A cable chain feeds the moving bridge of a cutting machine. Its lower run lies down and lifts off again as the bridge travels, and needs a bed that keeps it in line.

Distances are from the chain's first pin, in the direction in which the run lies:

- The chain is 73 mm wide over its pivot caps. At the end of travel it lies down as far as 1,625 mm.
- Its fixed end stands on the other side of the pin. Two M5 screws hold it, 43 mm from the pin and 26 mm apart, with nuts underneath.
- Four welded brackets, 30 mm wide, support the tray from below at 25, 505, 985 and 1,465 mm.
- Chain and leads weigh about 25 N per metre.
- Sparks and dust; hands lay cables in over the edges.
- 60 a year.

The weight is trivial, so guidance and handling shape this piece. It is a channel of 2 mm DC01 sheet, laser cut and folded twice, 1,720 mm long. It runs from 80 mm behind the first pin, under the fixed end, to 1,640 mm ahead, so the last link that lies down still has a floor.

Inside it is 84 mm wide, which leaves 5.5 mm on each side of the pivot caps: enough for the chain to land without catching. The 30 mm sides lead it back if it sways, and stiffen the floor over the 480 mm between brackets.

Two 5.5 mm holes take the chain's screws. Cut edges are brushed to a 0.3 mm break, because cables and hands pass over them. The piece is too long for a tumbler.

CAD program (build123d, mm):

```python
"""Long tray. The chain's first pin stands over the origin, and the run lies toward -x."""

from build123d import *

UP = (0, 0, 1)
RIGHT = (1, 0, 0)
LEFT = (-1, 0, 0)
BOTH = (1, -1)
CLEAR = {3: 3.4, 4: 4.5, 5: 5.5, 6: 6.6, 8: 9, 10: 11}  # clearance holes by thread
EDGE_BREAK = 0.3  # brushed onto cut edges that a hand meets, where the piece is too large or limp for the tumbler
CHAIN_SCREWS = (43, 26)
TRAY_W, TRAY_H, TRAY_T = 84, 30, 2
Y_TRAY = 1720
TRAY_END = 80  # from the chain's first pin to the tray's end


def facing(point, way):
    """A place whose z axis points that way; if that is level, its y axis points up."""
    return Location(Plane(origin=point, x_dir=RIGHT if way[2] else Vector(UP).cross(Vector(way)), z_dir=way))


def holes(d, depth, way, points):
    """Holes in the piece being built, from points on a face that looks that way."""
    with Locations(*[facing(p, way) for p in points]):
        Cylinder(d / 2, depth, align=(Align.CENTER, Align.CENTER, Align.MAX), mode=Mode.SUBTRACT)


def folded(points, t, r):
    """The section of a bent sheet: one face runs through the points, the metal lies to their left, r is the inside radius."""
    line = [Vector(p) for p in points]
    lefts = [(b - a).normalized().rotate(Axis.Z, 90) for a, b in zip(line, line[1:])]
    other = [p + (m + n) * (t / (1 + m.dot(n))) for p, m, n in zip(line, lefts[:1] + lefts, lefts + lefts[-1:])]
    with BuildSketch() as section:
        with BuildLine():
            Polyline(*line, *other[::-1], close=True)
        make_face()
        for p, q, m, n in zip(line[1:], other[1:], lefts, lefts[1:]):
            for corner, radius in zip((p, q), (r + t, r) if m.cross(n).Z > 0 else (r, r + t)):
                fillet(section.vertices().sort_by_distance(corner)[0], radius)
    return section.sketch


def break_edges(sheet, t):
    """Along the outline of the sheet piece being built, on both sides; holes stay square."""
    cut_faces = [face for face in sheet.faces() if 2 * face.area < t * sum(edge.length for edge in face.edges())]
    chamfer([edge for face in cut_faces for edge in face.edges() if not edge.is_closed and abs(edge.length - t) > 0.001], EDGE_BREAK)


def tray_section():
    """Its floor's top is z = 0."""
    w = TRAY_W / 2
    return folded([(w, TRAY_H), (w, 0), (-w, 0), (-w, TRAY_H)], TRAY_T, TRAY_T)


length = Y_TRAY

with BuildPart() as part:
    extrude(Plane.YZ.offset(TRAY_END) * tray_section(), amount=length, dir=LEFT)
    break_edges(part, TRAY_T)
    holes(CLEAR[5], TRAY_T, UP, [(CHAIN_SCREWS[0], side * CHAIN_SCREWS[1] / 2, 0) for side in BOTH])

result = part.part
```
